This plate is the foot of one corner of a motion rig's welded base, 30 a year. Datum: the point midway between the corner's two leg pins, x outward along the centreline.

On top lie two box beams, 160 mm wide. Their axes run at 30° to the centreline, closing outward, and end 92 mm either side of it on a cross plate at x = 250 to 260, 370 mm wide. Beams and cross plate are welded to the foot. A lifting lug 16 mm thick follows on the centreline, out to x = 340.

Two M16 floor anchors stand at x = 307, 84 mm either side. They may be drilled 10 mm out of place along x. An M6 earth screw goes in at x = −20 on the centreline. The legs push the corner down with up to 11 kN and pull it up with up to 9 kN. The floor is often wet.

A flat welded foot calls for S235 plate, laser cut and painted with its corner section. The earth screw's spot stays bare.

The plate runs from x = −55 to 345, so the leg pins stand over it and the lug ends within it. It is 460 mm wide. Toward the nose its flanks close at 30°, parallel to the beams, and leave a 17 mm ledge outside them for the weld bead. The nose is 300 mm wide.

The anchors sit in slots 20 mm wide, open at the nose and 58 mm deep, which takes up drilling errors along x. If the corner pulls up with 9 kN, each anchor holds 4.5 kN, 47 mm in front of the cross plate. Over half the plate's width there, 199 × 19.05 mm, that is 18 MPa, so the nose stays flat.

The part in build123d (millimetres):

```python
"""Foot plate. Its inner edge lies on x = 0, 55 mm inward of the midpoint between the leg pins, and its underside on z = 0.
FOOT_R and EARTH_R are measured from the rig's centre, 970 mm inward of that midpoint."""

import math
from build123d import *

FOOT_T, FOOT_R, FOOT_W, FOOT_NOSE_W = 19.05, (915, 1315), 460, 300
ANCHOR_SLOT_W, ANCHOR_SLOT_L, ANCHOR_S = 20, 58, 84
EARTH_R = 950
EARTH_HOLE = (EARTH_R - FOOT_R[0], 0)
BEAM_MITRE = 30

length = FOOT_R[1] - FOOT_R[0]
shoulder = length - (FOOT_W - FOOT_NOSE_W) / 2 / math.tan(math.radians(BEAM_MITRE))
with BuildPart() as plate:
    with BuildSketch():
        Polygon((0, -FOOT_W / 2), (shoulder, -FOOT_W / 2), (length, -FOOT_NOSE_W / 2), (length, FOOT_NOSE_W / 2), (shoulder, FOOT_W / 2), (0, FOOT_W / 2), align=None)
        with Locations((length, -ANCHOR_S), (length, ANCHOR_S)):
            SlotOverall(2 * ANCHOR_SLOT_L, ANCHOR_SLOT_W, mode=Mode.SUBTRACT)
    extrude(amount=FOOT_T)
    with Locations(EARTH_HOLE):
        Hole(3)  # for the earth screw; its spot is masked from paint

result = plate.part
```
